- The inner bone of a robotic finger, between knuckle and middle joint; its works should be visible.
- Datum: knuckle pivot along x, z to the fingertip, −y the gripping side. The second pivot is parallel, at z 30.
- Knuckle fork: slot 8.4 wide, floor 7.7 below the pivot, on which the link must stop at straight. Pin barrel 4 mm.
- Fingertip: a tongue 10.2 wide over its side pulleys, on a pin 4 by 15 with 9 mm heads. Its heel stops it at straight on this link's fork floor, 7.7 below the second pivot.
- Both joints fold 90° forward.
- Tendon, 0.6 mm: up the gripping side, at least 6 mm from each pivot, bends no tighter than 2.5 mm.
- Two 0.6 mm cords cross from one side of the knuckle's pin (x ±5.6) to the other side of the middle pin (x ±4.75), both on 5 mm radii. The one at +x starts on the gripping side, the one at −x at the back.
- A return spring's 0.65 mm wire leg bears on this link, 3.8 behind the second pivot and 11 long.
- Worst load: 20 N sideways, 61.5 beyond the knuckle. 60 a year.

Tendon, two crossing cords and a spring leg all pass through a piece 30 mm between pivots. Clear resin printing makes those passages directly and keeps them visible. The link lies on its back, so a side knock of 20 × 61.5 = 1230 N mm bends it along the layers.

The knuckle end is a solid tongue 7.6 mm wide with a 6.2 mm hole for a bonded brass bush, which spreads the pin's load. Low bosses, 0.2 mm high, take the side thrust, and a heel behind the pin stops the link at straight.

The other end is a fork with a 10.6 mm slot: 0.2 mm of play a side and lugs 2.7 mm thick in the 16 mm width. The pin's heads are let in 0.5 mm a side, which leaves 2.2 mm of lug under them.

The tendon runs in a groove 1.8 mm wide, behind a bridge whose ends are rounded to 2.5 mm. The cords have straight 1.3 mm holes along their crossing lines. A slit in the fork's back takes the spring's leg. The back is waisted by 1.4 mm.

CAD program (build123d, mm):

```python
"""Proximal link."""

import math
from build123d import *

LINK_W, LINK_D, LINK_R, WAIST = 16, 14.8, 3.5, 1.4
LUG_R, SWING_R = 7, 7.7
KNUCKLE_TONGUE = 7.6
TIP_TONGUE = 8.8
FORK_HOLE = 4.2
THRUST_D, THRUST_H, SIDE_PLAY, ROOT_R, FORK_LEAD = 9, 0.2, 0.2, 0.8, 0.4
POST_D = 4
POST_L = 15
POST_HEAD = 9
BUSH = (6, POST_D + 0.05, KNUCKLE_TONGUE + 2 * THRUST_H)  # 4 x 6 x 8, bonded in the knuckle's tongue, where it spreads a side knock
CORD_R = 5
CORD_HOLE = 1.3
LUG_GROOVE_X = 5.6
TIP_PULLEY_H = 0.7
TIP_FORK = TIP_TONGUE + 2 * (TIP_PULLEY_H + SIDE_PLAY)
TIP_CORD_X = (TIP_TONGUE + TIP_PULLEY_H) / 2
SPRING_WIRE = 0.65
COIL_R = 3.8
LEG_L = 11
SPRING_SLOT = 5.8
LEG_SLIT = 1.1
TUNNEL_D = 1.6
GROOVE_W = 1.8
LIP_R = 2.5
LIP_Z = 10.5
FORK_LIP_Z = -10.3
PULLEY_R = 5.7
LIP_Y = -LINK_D / 2
TUNNEL_BACK = LIP_Y + LIP_R + TUNNEL_D
PROXIMAL = 30
GLUE_GAP = 0.2
LEAD_IN = 0.3
BASE = (Align.CENTER, Align.CENTER, Align.MIN)
CUT = Mode.SUBTRACT


def along(point, way, across=None):
    """A place whose z axis points that way."""
    return Plane(point, x_dir=across, z_dir=way).location


def on_x(x):
    return along((x, 0, 0), (1, 0, 0))


def spot(place, *point):
    return (place * Pos(*point)).position


def heading(place, *way):
    return spot(place, *way) - place.position


def slab(x, y, z, at=Pos(), mode=Mode.ADD):
    with Locations(at * Pos(sum(x) / 2, sum(y) / 2, sum(z) / 2)):
        Box(abs(x[1] - x[0]), abs(y[1] - y[0]), abs(z[1] - z[0]), mode=mode)


def both(size):
    return (-size / 2, size / 2)


def rod(at, d, start, end, mode=Mode.ADD):
    with Locations(at * Pos(0, 0, min(start, end))):
        Cylinder(d / 2, abs(end - start), align=BASE, mode=mode)


def mouth(at, d, lead=LEAD_IN):
    """The lead-in of a hole that runs toward -z."""
    with Locations(at * Pos(0, 0, -lead)):
        Cone(d / 2, d / 2 + lead + 0.1, lead + 0.1, align=BASE, mode=CUT)


def leg_slit(at, way):
    """Takes a spring's leg, which bears on its back wall."""
    back = COIL_R + SPRING_WIRE / 2
    with BuildSketch(Plane(at * Plane.YZ.location), mode=Mode.PRIVATE) as slit:
        end, lead = way * (LEG_L + 0.5), [(back + 0.8, -SWING_R + 0.1), (back, -SWING_R - 1.2)] if way < 0 else []
        Polygon((back, end), (back - LEG_SLIT, end), (back - LEG_SLIT, 0), (back, 0), *lead, align=None)
    extrude(slit.sketch, amount=SPRING_SLOT / 2, both=True, mode=CUT)


def fork(at, width):
    """Two lugs round a pivot, on a link that comes from -z."""
    with BuildSketch(Plane(at * Plane.YZ.location)) as waste:
        Rectangle(30, 15, align=(Align.CENTER, Align.MIN))
        Polygon((-15, 0), (-15, -SWING_R), (-LINK_D / 2 - 0.2, -SWING_R), (-LUG_R, 0), (LUG_R, 0), (LINK_D / 2 + 0.2, -SWING_R), (15, -SWING_R), (15, 0), (15, 1), (-15, 1), align=None)
        Circle(LUG_R, mode=CUT)
    extrude(waste.sketch, amount=LINK_W, both=True, mode=CUT)
    with BuildSketch(Plane(at * Pos(0, 0, -SWING_R) * Plane.XZ.location)) as slot:
        RectangleRounded(width, 30, ROOT_R, align=(Align.CENTER, Align.MIN))
    extrude(slot.sketch, amount=15, both=True, mode=CUT)
    with BuildSketch(Plane(at)) as lead_in:
        foot, rim = width / 2 - 0.1, width / 2 + FORK_LEAD + 0.1
        Polygon((-foot, LUG_R - FORK_LEAD - 0.1), (foot, LUG_R - FORK_LEAD - 0.1), (rim, LUG_R + 0.1), (-rim, LUG_R + 0.1), align=None)
    revolve(lead_in.sketch, axis=Axis(at.position, heading(at, 1, 0, 0)), revolution_arc=180, mode=CUT)
    rod(at * on_x(0), FORK_HOLE, -LINK_W, LINK_W, CUT)
    for side in (-1, 1):
        face = at * along((side * POST_L / 2, 0, 0), (side, 0, 0))
        rod(face, POST_HEAD + 0.3, 0, 3, CUT)
        mouth(face, FORK_HOLE)


def tongue(width, hole, boss_foot, boss_top, boss_h):
    """The blade that turns in a fork, at the origin, with a boss on each side; its heel stops it at straight."""
    heel = SWING_R - 0.02
    with BuildSketch(Plane.YZ) as waste:
        with Locations((0, SWING_R)):
            Rectangle(30, 25, align=(Align.CENTER, Align.MAX))
        Circle(LUG_R, mode=CUT)
        Polygon((-LUG_R, 0), (0, 0), (2, -6.5), (3, -heel), (15, -heel), (15, SWING_R), (-LUG_R, SWING_R), align=None, mode=CUT)
    extrude(waste.sketch, amount=LINK_W, both=True, mode=CUT)
    with BuildSketch(Plane.YZ) as notch:
        Circle(SWING_R)
        Polygon((-15, -15), (15, -15), (15, 4), (0, 4), (0, SWING_R), (-15, SWING_R), align=None)
    for side in (-1, 1):
        extrude(Pos(side * width / 2, 0, 0) * notch.sketch, amount=LINK_W, dir=(side, 0, 0), mode=CUT)
        face = along((side * width / 2, 0, 0), (side, 0, 0))
        with Locations(face):
            Cone(boss_foot, boss_top, boss_h, align=BASE)
        mouth(face * Pos(0, 0, boss_h), hole)
        slab(both(ROOT_R), both(30), both(ROOT_R), Location((side * width / 2, 0, -heel), (0, 45, 0)), CUT)  # clear of the fork's root
    rod(on_x(0), hole, -LINK_W, LINK_W, CUT)


def cord_span(length, side):
    """Where a cord leaves the knuckle's groove and meets the tip's pulley, in the link between them."""
    lean = math.asin(2 * CORD_R / length)
    y, z = -side * CORD_R * math.cos(lean), CORD_R * math.sin(lean)
    return Vector(side * LUG_GROOVE_X, y, z), Vector(side * TIP_CORD_X, -y, length - z)


def cord_hole(a, b):
    rod(along(a, b - a), CORD_HOLE, 0, (b - a).length, CUT)


length = PROXIMAL

with BuildPart() as link:
    with BuildSketch(Plane.XY.offset(-SWING_R - 1)):
        RectangleRounded(LINK_W, LINK_D, LINK_R)
    extrude(amount=length + 2 * SWING_R + 1)
    with BuildSketch(Plane.YZ):  # the waist on its back
        with BuildLine():
            ends = [(LINK_D / 2 + 0.1, z) for z in (5, length - SWING_R - 1)]
            ThreePointArc(ends[0], (LINK_D / 2 - WAIST, (ends[0][1] + ends[1][1]) / 2), ends[1])
            Line(*ends)
        make_face()
    extrude(amount=LINK_W, both=True, mode=CUT)
    tongue(KNUCKLE_TONGUE, BUSH[0] + GLUE_GAP, THRUST_D / 2 + 0.5, THRUST_D / 2, THRUST_H)
    fork(Pos(0, 0, length), TIP_FORK)
    leg_slit(Pos(0, 0, length), -1)
    for side in (-1, 1):
        cord_hole(*cord_span(length, side))
    with BuildSketch(Plane.YZ):  # the tendon's way, over the tongue and behind a bridge with a round lip at each end
        Polygon((-15, -15), (TUNNEL_BACK, -15), (TUNNEL_BACK, length), (-15, length), align=None)
        Circle(PULLEY_R, mode=CUT)
        with Locations((LIP_Y, (LIP_Z + length + FORK_LIP_Z) / 2)):
            SlotCenterToCenter(length + FORK_LIP_Z - LIP_Z, 2 * LIP_R, rotation=90, mode=CUT)
    extrude(amount=GROOVE_W / 2, both=True, mode=CUT)

result = link.part
```
